- Connects a 6 x 4 mm plastic hose to a small single-acting gripper.
- Port: M5 x 0.8, threaded 9 mm deep, in aluminium. A sealing washer 9.6 x 5.1 x 2 mm lies between port and fitting.
- Air: 6 bar normally, 8 bar at most, flowing in to close the jaws and out again to open them.
- The cylinder behind it has a 16 mm bore and a 5 mm stroke. The fitting must keep the jaws from slamming shut, yet let them open within 0.25 s.
- The hose is pushed on by hand and must stay on. A spanner has to reach the fitting.
- 1,000 a year.

Free-cutting brass C360 hexagon bar, 8 mm across flats, gives the spanner its faces. The rest is turned from both ends and nickel plated.

The hose slides over a 3.6 mm tip and two crests of 5.2 mm, which stretch its 4 mm bore by 30%. The crests slope gently toward the tip and steeply toward the hexagon, so the hose goes on more easily than it comes off.

The M5 stud is 8 mm long. Less the 2 mm washer it reaches 6 mm into the port, 3 mm short of the thread's end. A relief of 3.9 mm under the hexagon lets it screw down flat on the washer.

The speed is set inside. The 2.2 mm bore stops short of the stud's end, and a 0.4 mm hole pierces the floor that is left. Its area is 30 times smaller than the bore's. I estimate 0.025 s to close and 0.15 s to open, to be tested.

The model, in CadQuery:

```python
"""Hose barb. The face that bears on the gasket is at z = 0."""

from math import cos, radians, tan
import cadquery as cq

DRILL_ANGLE = 140
PORT_D = 5
BARB_AF, BARB_HEX_T, BARB_L, BARB_BORE = 8, 2.5, 10.5, 2.2
BARB_NECK_D, BARB_CREST_D, BARB_TIP_D = 4.5, 5.2, 3.6
BARB_CRESTS, BARB_RAMP, BARB_LAND = (3, 7), 2.5, 0.5
BARB_STUD_L, BARB_RELIEF_D, BARB_RELIEF = 8, 3.9, 1.3
CHOKE_D, CHOKE_L = 0.4, 1.2                                 # at 6 bar the jaws close in 0.025 s and open in 0.15 s
HEX_BEVEL = 30


def across_corners(flats):
    return flats / cos(radians(30))


LOW_CREST, HIGH_CREST = (BARB_HEX_T + at for at in BARB_CRESTS)
CREST_BACK = (BARB_CREST_D - BARB_NECK_D) / 2
NIPPLE = [(BARB_TIP_D / 2, BARB_HEX_T + BARB_L), (BARB_CREST_D / 2, HIGH_CREST + BARB_LAND), (BARB_CREST_D / 2, HIGH_CREST),
          (BARB_NECK_D / 2, HIGH_CREST - CREST_BACK), (BARB_NECK_D / 2, LOW_CREST + BARB_RAMP), (BARB_CREST_D / 2, LOW_CREST + BARB_LAND),
          (BARB_CREST_D / 2, LOW_CREST), (BARB_NECK_D / 2, LOW_CREST - CREST_BACK), (BARB_NECK_D / 2, BARB_HEX_T)]
BARB_CHAMFER = (PORT_D - BARB_RELIEF_D) / 2


def bevelled_hexagon(flats, height):
    """Hexagon bar with its corners turned off at both ends."""
    corner = across_corners(flats) / 2
    drop = (corner - flats / 2) * tan(radians(HEX_BEVEL))
    bevel = (
        cq.Workplane("XZ")
        .polyline([(flats / 2, 0), (2 * corner - flats / 2, 0), (2 * corner - flats / 2, 2 * drop)])
        .close()
        .revolve(360, (0, 0, 0), (0, 1, 0))
    )
    bar = cq.Workplane("XY").polygon(6, 2 * corner).extrude(height)
    return bar.cut(bevel).cut(bevel.mirror("XY", (0, 0, height / 2)))


hexagon = bevelled_hexagon(BARB_AF, BARB_HEX_T)
turned = (
    cq.Workplane("XZ")
    .polyline([(0, BARB_HEX_T + BARB_L), *NIPPLE, (BARB_RELIEF_D / 2, 0), (BARB_RELIEF_D / 2, -BARB_RELIEF), (PORT_D / 2, -BARB_RELIEF),
               (PORT_D / 2, BARB_CHAMFER - BARB_STUD_L), (PORT_D / 2 - BARB_CHAMFER, -BARB_STUD_L), (0, -BARB_STUD_L)])
    .close()
    .revolve(360, (0, 0, 0), (0, 1, 0))
)
barb = (
    hexagon.union(turned)
    .copyWorkplane(cq.Workplane("XY", origin=(0, 0, CHOKE_L - BARB_STUD_L)))
    .circle(BARB_BORE / 2)
    .cutBlind(BARB_STUD_L + BARB_HEX_T + BARB_L)
    .pushPoints([(0, 0)])
    .cskHole(CHOKE_D, BARB_BORE, DRILL_ANGLE, BARB_STUD_L)
)

result = barb
```
